Infrared echoes arrive level, from any side, at the top of a toy aircraft, but its one receiver looks straight up from the circuit board. With the board's top as zero, the receiver's 3 mm lens ends at 4.0 mm, a soft black boot round it offers a 3.4 mm bore from 4.2 to 6.7 mm with a ledge at the bottom round a 3.1 mm hole, the surrounding cover hides everything below 7.6 mm, and a translucent dome leaves room up to 11.3 mm. The piece has to stay in place by friction through a 1 m drop, indoors; make 150,000 a year.

Level light has to turn through 90° whatever side it comes from, and a cone does that. The head's top has a conical hollow at 45°. Clear polycarbonate reflects totally beyond about 40°, so the cone needs no mirror coating, only polished steel in the injection mould.

The head is 5.2 mm across and runs from 8.6 to 11.0 mm, above the cover's edge and 0.3 mm under the dome. The light goes down a 3.6 mm stem to the ledge at 4.2 mm, 0.2 mm above the lens.

The stem is 0.2 mm larger than the boot's bore, so the soft boot grips it, and a 0.3 mm chamfer at the foot starts it. That leaves a 3.0 mm foot, 0.1 mm too small for the ledge's hole: with the ledge as its only stop, just the slope would meet the soft edge, and a hard push could wedge the stem down onto the lens. A 0.15 mm chamfer would leave a 3.3 mm foot, but this overlaps the ledge by only 0.1 mm all round, and the gripped stem stretches the hole as well. So the stem widens to 4.4 mm above the boot, and this shoulder stops it: it rests on the boot's 0.8 mm wide rim at 6.7 mm, with 0.4 mm of overlap all round. The mould parts under the head.

CAD program (CadQuery, mm):

```python
"""Light guide."""

from math import radians, tan
import cadquery as cq

DRAFT = 1
LEAD_IN = 0.3
GUIDE_D, GUIDE_HEAD_D, GUIDE_BOTTOM, GUIDE_APEX, GUIDE_TOP = 3.6, 5.2, 36, 40.6, 42.8
GUIDE_SHOULDER_D = 4.4  # rests on the boot's rim, since the foot is too small for the ledge in the bore
BOOT_TOP = 38.5


def lean(height, draft=DRAFT):
    return height * tan(radians(draft))


def make_light_guide():
    """Level light enters the head from any side, and the polished cone in its top reflects it down the stem.

    Heights count from the ground under the aircraft, 31.8 mm below the circuit board's top.
    """
    r, shoulder, head, mouth, neck = GUIDE_D / 2, GUIDE_SHOULDER_D / 2, GUIDE_HEAD_D / 2, GUIDE_TOP - GUIDE_APEX, GUIDE_APEX - 0.2
    section = [(0, GUIDE_BOTTOM), (r - LEAD_IN, GUIDE_BOTTOM), (r, GUIDE_BOTTOM + LEAD_IN), (r, BOOT_TOP),
               (shoulder, BOOT_TOP), (shoulder + lean(neck - BOOT_TOP), neck),
               (head, neck), (head - lean(GUIDE_TOP - neck), GUIDE_TOP), (mouth, GUIDE_TOP), (0, GUIDE_APEX)]
    return cq.Workplane("XZ").polyline(section).close().revolve(360, (0, 0, 0), (0, 1, 0))


result = make_light_guide()
```
